To keep a walking toy's sole level, each foot hangs on two parallel bars. The rear one drives the leg; this is the front one, hidden in the leg.

Datum: the hip pivot; heights from it, and x outward from the robot's middle.
- Hip: a 4 mm steel rod, free between a boss at x = 15.5 and the rod's head or clip at 25.15.
- Ankle: 100 mm below, a 3 mm steel pin that must turn with this piece. It is knurled from x = 20.5 to 27 and has a 4.4 mm collar from 19.2 to 20, and is pushed in from the inner side.
- The foot's cheeks, which the pin runs in, stand at x = 19 and 40.
- The bar leaves the leg through an opening from x = 20.6 to 25.4, which ends 3.2 mm ahead of the line between the pivots.
- Swing 7 degrees each way; push or pull 35 N.
- 120,000 a year, for both legs.

A long, thin bar under push fails by buckling, so that sets the section. I take 4.4 x 3 mm in acetal, which also runs on steel without bushes. Fore and aft, with both ends free to turn, it buckles at π² x 2,700 x 21.3 / 100² = 57 N. Sideways it is thinner, but the long ankle eye holds that end square and about doubles the free-ended 26 N. Both are above 35 N.

The ankle eye is 6 mm across and runs from the pin's collar almost to the outer cheek, so it also keeps the foot in place sideways. Its 2.94 mm bore is tight over the knurl and opens beyond it.

The hip eye fills the space between boss and clip with about 0.3 mm of play. Its 4.1 mm bore bears over only 3 mm and flares on both sides, so a side pull doesn't bend the rod.

Injection moulding gives bar and eyes in one shot, parted in the middle of the bar.

CAD program (FreeCAD, mm):

```python
"""Leg link. z runs along the hip pivot and is the brief's x, outward from the robot's middle; y is the height from the pivot."""

import math
import FreeCAD as App
import Part
from FreeCAD import Vector

LEG_X = 29.5
LEG_LENGTH = 100  # hip to ankle
POST_DRAFT = 0.8
LEAD_IN = 0.3  # chamfer of bores and shaft ends
LEVER_X = 21
LEVER_T = 4
LINK_W, LINK_T, ANKLE_EYE_D = 4.4, 3, 6
CHEEK_X = 10.5
PIN_D = 3
PIN_KNURL = (2.5, 9)
PIN_COLLAR = (4.4, 9.5, 10.3)
POD_END = 15.5
ROD_D = 4
RUN = 0.15
GRIP = 0.06
PIVOT_RUN = 0.1
EYE_D = 7
LEVER_MID, LEVER_FACE = LEVER_X + LEVER_T / 2, LEVER_X + LEVER_T


def pin(at, d, start, end, draft=0.0):
    """A round pin along z, of diameter d at start, narrowing toward end by the draft."""
    base, way, length = Vector(*at, start), Vector(0, 0, end - start), abs(end - start)
    if draft:
        return Part.makeCone(d / 2, d / 2 - length * math.tan(math.radians(draft)), length, base, way)
    return Part.makeCylinder(d / 2, length, base, way)


def bore(at, d, land, ends, draft=POST_DRAFT):
    """A hole of diameter d over its land, which opens with draft toward the ends."""
    flares = [pin(at, d, edge, end, -draft) for edge, end in zip(land, ends)]
    return pin(at, d, *land).multiFuse(flares)


def lead_in(at, d, mouth, way):
    """A 45 degree countersink for the mouth of a bore of diameter d; way is 1 or -1, into the bore along z."""
    r = d / 2 + 1.1 * LEAD_IN
    return Part.makeCone(r, 0, r, Vector(*at, mouth - way * LEAD_IN / 10), Vector(0, 0, way))


link = Part.makeBox(LINK_W, LEG_LENGTH, LINK_T, Vector(-LINK_W / 2, -LEG_LENGTH, LEVER_MID - LINK_T / 2))

# The hip's eye bears on a short land, so that a side pull doesn't bend the rod; the ankle's is pressed on its pin.
hip, ankle, collar = (0, 0), (0, -LEG_LENGTH), LEG_X - PIN_COLLAR[1]
eyes = [pin(hip, EYE_D, LEVER_MID, end, POST_DRAFT) for end in (POD_END + RUN, LEVER_FACE + 0.02)]
eyes += [pin(ankle, ANKLE_EYE_D, LEVER_MID, end, POST_DRAFT) for end in (collar, LEG_X + CHEEK_X - 0.2)]
link = link.multiFuse(eyes).removeSplitter()

for tool in (
    bore(hip, ROD_D + PIVOT_RUN, (LEVER_X + 0.5, LEVER_FACE - 0.5), (15, 26), 2),
    bore(ankle, PIN_D - GRIP, (collar + 0.1, LEG_X - PIN_KNURL[0] - 1), (15, 45)),
    lead_in(hip, ROD_D + PIVOT_RUN, LEVER_FACE + 0.02, -1),
    lead_in(ankle, PIN_D - GRIP, collar, 1),
):
    link = link.cut(tool)

result = link.removeSplitter()
Part.show(result)
```
